A forklift lifts a palletizing robot by four box tubes, and this piece braces each tube against the plate that bolts it to the robot's foot; 600 are needed a year, for dry halls. Measured from the corner where the tube's upright wall meets the top of the plate, the wall rises 101.6 mm, with outer corner radii of 12.7 mm at top and bottom, and the plate runs 155 mm away from it; bolt heads 21 mm across stand 56 mm either side of the centreline at 30 mm from the wall, and 34 mm either side at 98 mm. In the worst lift half of 1,150 kg hangs on one tube, which is 5.6 kN upward, 89 mm beyond the wall, and both neighbours are weldable mild steel.

The lift puts 5.6 kN x 89 mm = 500 N m into the corner between tube and plate. A flat triangle on edge along the centreline takes that with the least steel and stays well clear of the bolt heads.

I laser-cut it from 9.53 mm S235, which welds to both neighbours. It meets the wall over 73.6 mm, so the bending stress there is 500,000 / (9.53 x 73.6² / 6) = 58 MPa.

- The inner corner is cut off by 14 mm. That clears the tube's 12.7 mm radius and the weld between tube and plate.
- It ends 14 mm below the tube's top, where the wall is still flat.
- It runs 145 mm along the plate. The last 10 mm stay free so that the weld can go round the toe.
- The toe is 12 mm high rather than a point, which would burn away in welding.

The model, in CadQuery:

```python
"""Pocket gusset."""

import cadquery as cq

HEAVY = 9.53
POCKET_H = 101.6
POCKET_REACH = 155

result = (
    cq.Workplane("XY")
    .polyline(
        [
            (0, 14),
            (14, 0),
            (POCKET_REACH - 10, 0),
            (POCKET_REACH - 10, 12),
            (18, POCKET_H - 14),
            (0, POCKET_H - 14),
        ]
    )
    .close()
    .extrude(HEAVY)
)
```
